A cross shaft in the robot's wheel lift swings about 14.5 degrees each way. This lever turns that swing into a push on a link, which moves one wheel carrier by 30 mm.

The shaft ends in a square, 14.97 mm across flats, 19.8 mm across its rounded corners and 11.5 mm long, with an M6 thread in its end. The link's pin is 10 mm in diameter. It sits 60 mm from the shaft's axis, square to one of the flats. The link runs 1 mm beside the lever.

Normal load at the pin is 650 N. If the carrier jams at mid stroke, the motor's peak torque can put 4 kN there, and the lever must survive without a set. Play at the shaft shows up directly as play at the wheels. Make 500 a year for dry indoor use.

The jam decides this lever: 4 kN at 60 mm is 240 N m through a small square. I cut it from 12 mm S355 plate, which covers the whole length of the shaft's square.

Pressure on the square's flats rises toward the corners to about 370 MPa in a jam. That is just over the steel's 355 MPa, so the hole may bed in slightly there, which is to be tested. In normal work it is about 60 MPa. The hole is broached to 15 mm, only 0.03 mm over the shaft, to keep play small.

The hub is 38 mm across and the arm tapers to a 24 mm eye. The weakest section lies beside the square, where 4 kN x 52.5 mm gives about 85 MPa.

The pin hole is reamed to 10 mm and chamfered. Both bores are made in one jig, so the 60 mm holds and the carrier gets its full stroke. Zinc plating is enough for a dry warehouse.

The model, in OpenSCAD:

```openscad
/* Rocker. Sits on a square end of the lift shaft. */

$fn = 96;

LIFT_ARM = 60;
LEVER = 12;
EYE_D = 24;
LEVER_HUB_D = 38;
PIN_D = 10;
LEVER_SQUARE = 15;
PIN_SINK_D = PIN_D + 0.6;
eps = 0.01;

// A hub with a tapered arm to an eye.
module lever_blank(hub_d, length, eye) {
    hull() {
        circle(d = hub_d);
        translate([length, 0]) circle(d = eye);
    }
}

// A through hole from z = 0 up to depth, countersunk at 45 degrees on top.
module pin_hole(d, depth, sink) {
    chamfer = (sink - d) / 2;
    translate([0, 0, -eps])
        cylinder(d = d, h = depth + 2 * eps);
    translate([0, 0, depth - chamfer])
        cylinder(r1 = d / 2, r2 = sink / 2 + eps, h = chamfer + eps);
}

difference() {
    linear_extrude(LEVER)
        lever_blank(LEVER_HUB_D, LIFT_ARM, EYE_D);

    translate([LIFT_ARM, 0, 0])
        pin_hole(PIN_D, LEVER, PIN_SINK_D);

    translate([-LEVER_SQUARE / 2, -LEVER_SQUARE / 2, -eps])
        cube([LEVER_SQUARE, LEVER_SQUARE, LEVER + 2 * eps]);
}
```
